- Back cover of a robot's head, in public rooms where people touch it.
- Datum: middle of the nodding axis; ahead is where the face looks.
- Face shell: ends in an upright plane 52 mm ahead, a rounded rectangle 288 wide from z −52 to 178. A tongue stands 2 mm out of it, set in from the skin. Two upright walls, between 32.5 and 34.3 mm from the middle, reach on into this cover beside the neck, to 20 mm ahead.
- Fixing: four M3 posts end 29 mm ahead, at x ±104, z −2 and 120. Screws go in from behind and must not stand proud.
- Neck: a barrel 62 mm wide, R35 about the axis behind and R52 ahead, up to z 12. The head nods over it, 10 degrees down and 30 up, and no finger may get in between.
- It comes off for service, backward.
- 1,000 a year.

The shell closes on the face shell's outline and shrinks toward the back, to 92 × 90 mm at 39 mm behind the axis. That taper lets it leave the mould straight backward. Moulded ABS with 2.5 mm walls suits the volume and the handling.

Along the seam a rebate 2.3 mm deep takes the tongue. Its outer lip, about 1.1 mm thick, hides the joint and keeps the edges in line.

The neck needs a slot 65 to 67 mm wide, which leaves about 2 mm each side of the barrel. The slot ends near z 3, where the back wall's inner edge is 36.6 mm from the axis. So it also passes the R35 barrel at about 1.6 mm through the whole nod. From about 16 mm ahead of the axis backward, walls 1.5 mm thick close the slot's sides up to the barrel. Further forward the face shell's two walls do so.

Four wells, 8 mm wide, lead down to the posts. Their 2 mm floors bear on the post ends, and the screw heads lie deep inside.

The model, in build123d:

```python
"""Skull shell."""

import math
from bisect import bisect
from itertools import accumulate
from build123d import *

THIN_WALL = 2.5
RIB, LAP, LAP_PLAY = 1.5, 2, 0.15  # ribs, and the half laps of the seams
GAP = 0.3
WELL_D, WELL_WALL = 8, 2  # screw wells
FACE_Y = -93
FACE_ROWS = [(FACE_Y, 126, -38, 158, 8.6), (-91, 128, -39.5, 161, 8), (-87, 131, -42, 165, 6.7), (-81, 135, -45, 169, 5.4), (-72, 139, -48, 173, 4.5), (-62, 142, -50, 176, 4.05), (-52, 144, -52, 178, 3.8)]
SKULL_ROWS = [FACE_ROWS[-1], (-32, 141, -50, 175, 3.4), (-12, 132, -48, 165, 3.1), (8, 116, -45, 149, 3), (22, 96, -37, 131, 2.8), (33, 70, -22, 108, 2.6), (39, 46, -8, 82, 2.6)]
NECK_SLOT_W = 66
NECK_SLOT_TOP = 3
FRAME_Y = -81
FRAME_T = 2
FRAME_BACK = FRAME_Y + FRAME_T
SKULL_SCREWS = [(x, z) for x in (-104, 104) for z in (-2, 120)]
LONG_POST = 50
X = Vector(1, 0, 0)
Y = Vector(0, 1, 0)
CLEAR = {2: 2.4, 3: 3.4, 3.5: 3.9, 4: 4.5, 5: 5.5, 6: 6.6}  # clearance holes


def upright(y):
    """The plane of x and z at that y; it faces forward."""
    return Plane.XZ.offset(-y)


def at_y(points, y):
    return [(x, y, z) for x, z in points]


def drill(points, way, d, depth):
    """Holes from the points along the way."""
    add([Solid.make_cylinder(d / 2, depth, Plane(p, z_dir=way)) for p in points], mode=Mode.SUBTRACT)


def outline(corners, ease=fillet):
    """A face through the corners (u, v) or (u, v, radius)."""
    with BuildSketch(mode=Mode.PRIVATE) as sketch:
        with BuildLine():
            Polyline(*[c[:2] for c in corners], close=True)
        make_face()
        for u, v, size in (c for c in corners if len(c) > 2):
            ease(sketch.vertices().sort_by_distance((u, v))[0], size)
    return sketch.face()


def rounded(wide, high, radius, u=0.0, v=0.0):
    return [(u + i * wide / 2, v + j * high / 2, radius) for i, j in ((-1, -1), (1, -1), (1, 1), (-1, 1))]


def taper(point, way, d, length, draft=1.0):
    """A drafted round that has the diameter d at the point and grows along the way."""
    return Solid.make_cone(d / 2, d / 2 + length * slope(draft), length, Plane(point, z_dir=way))


def across(corners, half):
    """A prism along x, from an outline in y and z."""
    return Solid.extrude(Plane.YZ.offset(-half) * outline(corners), X * 2 * half)


def funnel(near, far):
    """A drafted body between two outlines, each given with its plane."""
    return Solid.make_loft([(plane * outline(corners)).outer_wire() for plane, corners in (near, far)], ruled=True)


def opening(wide, high, radius, z, y0, y1, draft=2.0):
    """A rounded opening that has its size at y0 and grows toward y1."""
    more = abs(y1 - y0) * slope(draft)
    return funnel((upright(y0), rounded(wide, high, radius, 0, z)), (upright(y1), rounded(wide + 2 * more, high + 2 * more, radius + more, 0, z)))


def reach(body, point, way):
    """The distance from a point inside the body to its skin."""
    return min(d for hit, _ in body.find_intersection_points(Axis(point, way)) if (d := (hit - Vector(point)).dot(way)) > 0.01 and _.dot(way) > 0)


def well(point, length, grow=0.0):
    return taper(Vector(point) + Y * (WELL_WALL - grow), Y, WELL_D + 2 * grow, length + 10, 0.75)


def wells(skin, mid, points):
    """Wells along y for recessed screws; their floors bear at the points."""
    lengths = [reach(skin, p, Y) for p in points]
    add([taper(p, Y, WELL_D + 2 * WELL_WALL, length + 12, 0.75) & mid for p, length in zip(points, lengths)])
    add([well(p, length) for p, length in zip(points, lengths)], mode=Mode.SUBTRACT)
    drill(points, Y, CLEAR[3], WELL_WALL)


def rad(angle):
    return math.radians(angle)


def slope(angle):
    return math.tan(rad(angle))


def blend(rows):
    """A function that runs smoothly through the rows, from 0 at the first to 1 at the last, without overshooting."""
    steps = [math.dist(a[:4], b[:4]) ** 0.6 for a, b in zip(rows, rows[1:])]
    ends = [0, *accumulate(steps)]
    rates = [[(v - u) / h for u, v in zip(a, b)] for a, b, h in zip(rows, rows[1:], steps)]
    slopes = [rates[0], *([2 * p * q / (p + q) if p * q > 0 else 0 for p, q in zip(a, b)] for a, b in zip(rates, rates[1:])), rates[-1]]

    def row(u):
        k = min(max(bisect(ends, u * ends[-1]) - 1, 0), len(steps) - 1)
        t, h = (u * ends[-1] - ends[k]) / steps[k], steps[k]
        return [(1 + 2 * t) * (1 - t) ** 2 * a + t * (1 - t) ** 2 * h * p + t * t * (3 - 2 * t) * b + t * t * (t - 1) * h * q
                for a, b, p, q in zip(rows[k], rows[k + 1], slopes[k], slopes[k + 1])]
    return row


def quadrant(wide, deep, form, count):
    """Evenly spaced points, as fractions of wide and deep, on a quarter of a superellipse."""
    turns = [math.pi / 4 * (1 - math.cos(math.pi * (1 - math.cos(k * math.pi / 600)) / 2)) for k in range(601)]
    fine = [(abs(math.cos(t)) ** (2 / form[0]), math.sin(t) ** (2 / form[1])) for t in turns[:-1]] + [(0, 1)]
    run = [0, *accumulate(math.hypot(wide * (b[0] - a[0]), deep * (b[1] - a[1])) for a, b in zip(fine, fine[1:]))]
    spots = [(bisect(run, s) - 1, s) for s in (run[-1] * k / count for k in range(1, count))]
    return [fine[0], *([u + (v - u) * (s - run[i]) / (run[i + 1] - run[i]) for u, v in zip(fine[i], fine[i + 1])] for i, s in spots), fine[-1]]


def inset(ring, u, wall, way, closed=False):
    """The points of the section at u, moved in by wall, square to the surface."""
    here, before, after = ring(u), ring(u - 0.004), ring(u + 0.004)
    n = len(here)
    along = [here[(k + 1) % n] - here[k - 1] if closed else here[min(k + 1, n - 1)] - here[max(k - 1, 0)] for k in range(n)]
    return [p - t.cross(b - a).normalized() * (wall * way) for p, t, a, b in zip(here, along, before, after)]


def flattened(points, origin, normal):
    return [p - normal * (p - origin).dot(normal) for p in points]


def head_section(y, wide, low, high, full):
    q = quadrant(wide, (high - low) / 2, (full, full), 12)
    turn = q[:-1] + [(-a, b) for a, b in q[:0:-1]]
    points = [Vector(s * a * wide, y, (high + low + s * b * (high - low)) / 2) for s in (1, -1) for a, b in turn]
    return points[36:] + points[:36]


def loop(points):
    return Wire([Edge.make_spline(points, periodic=True, parameters=list(range(len(points) + 1)))])


def head_body(rows, wall=0.0, start=0.0, end=0.0, count=18):
    """A solid along y through the rows. With wall: the room inside, whose end faces lie start and end further along y."""
    row = blend(rows)

    def ring(u):
        return head_section(*row(u))

    wires = []
    for k in range(count):
        points = inset(ring, k / (count - 1), wall, -1, closed=True)
        if k in (0, count - 1):
            points = flattened(points, Vector(0, rows[-1][0] + end if k else rows[0][0] + start, 0), Vector(0, 1, 0))
        elif start > 0 and min(p.Y for p in points) < rows[0][0] + start + 1:
            continue
        wires.append(loop(points))
    return Solid.make_loft(wires)


SKULL_WELLS = at_y(SKULL_SCREWS, FRAME_BACK + LONG_POST)


def head_seam(*steps):
    """A body through the section of the head's seam. Each step: how far behind the seam, and how far in from the skin."""
    y, wide, low, high, full = FACE_ROWS[-1]
    return Solid.make_loft([loop(head_section(y + behind, wide - by, low + by, high - by, full)) for behind, by in steps], ruled=True)


def skull_room():
    return head_body(SKULL_ROWS, THIN_WALL, -1, -THIN_WALL)


def neck_slot(by=0.0):
    return opening(NECK_SLOT_W - 1 + 2 * by, 120, 2, NECK_SLOT_TOP - 61, SKULL_ROWS[0][0] - 2, 45, 0.6)


mid = head_body(SKULL_ROWS, THIN_WALL / 2, -1, -THIN_WALL / 2)
ribs = across([(40, -14), (-8, -31), (-20, -54), (40, -54)], NECK_SLOT_W)
with BuildPart() as shell:
    add(skin := head_body(SKULL_ROWS))
    add(skull_room(), mode=Mode.SUBTRACT)
    add(head_seam((-1, 1.1 - LAP_PLAY), (LAP + GAP, 1.6 - LAP_PLAY)), mode=Mode.SUBTRACT)  # the rebate
    add(neck_slot(RIB) & ribs & mid)  # they close the slot's sides up to the barrel
    add(neck_slot(), mode=Mode.SUBTRACT)
    wells(skin, mid, SKULL_WELLS)

result = shell.part
```
